- Hangs from a cart's deck and holds the plate that stops a shaft-mounted gearbox from turning. It is welded to both deck and plate.
- Datum: the axis of an upright M16 bolt, and the deck's underside.
- The plate to be held is 80 wide and level, with its top 317 below the deck. It reaches 36 to the rear of the bolt and 30 to the front.
- The bolt's head, with a washer 40 across, lies on top of that plate. Washer, 120 mm bolt and spanner must go in from the front.
- Load: 5.4 kN along the bolt, up or down, reversing with the drive.
- Dusty and indoors. 60 needed a year.

The load runs straight up and down, but the bolt needs open space above the plate. A channel standing on end gives both: its web is at the rear, its legs pass either side of the bolt, and its front is open for the washer and spanner.

An 80 × 45 section with 6 mm walls matches the plate's width. Inside it is 68 wide, so the 40 mm washer has 14 on each side.

With its back 36 behind the bolt, the load acts 22 mm off the section's centroid. That gives 5,400 × 22 = 119 N m, or 20 MPa in bending, plus 6 MPa direct: 26 MPa in S235. This is low enough for a reversing load.

The piece is sawn square at 317 mm and needs no other work.

The model, in build123d:

```python
"""Torque hanger.

The origin is in the middle of the web's back at the lower end: 36 behind the bolt's axis
and 317 below the deck. y points to the front, z up.
"""

from build123d import *

RAIL_H = 134
THIN = 10
DECK_H = 550
TOP = RAIL_H + DECK_H
UNDER = TOP - THIN
WHEEL_D = 350
AXLE_Z = RAIL_H + WHEEL_D / 2
LUG_T = 14
UPPER_BUFFER = (70, 35)
BUFFER_SQUEEZE = 4
CHANNEL_W, CHANNEL_H, CHANNEL_T = 80, 45, 6  # UPN 80, drawn with even walls
TORQUE_FOOT_Z = AXLE_Z + LUG_T / 2 + UPPER_BUFFER[1] - BUFFER_SQUEEZE
STANDING = (Align.CENTER, Align.MIN)


def channel(width, height, t):
    with BuildSketch() as section:
        Rectangle(width, height, align=STANDING)
        with Locations((0, t)):
            Rectangle(width - 2 * t, height, align=STANDING, mode=Mode.SUBTRACT)
    return section.sketch


with BuildPart() as hanger:
    extrude(channel(CHANNEL_W, CHANNEL_H, CHANNEL_T), amount=UNDER - TORQUE_FOOT_Z - THIN)

result = hanger.part
```
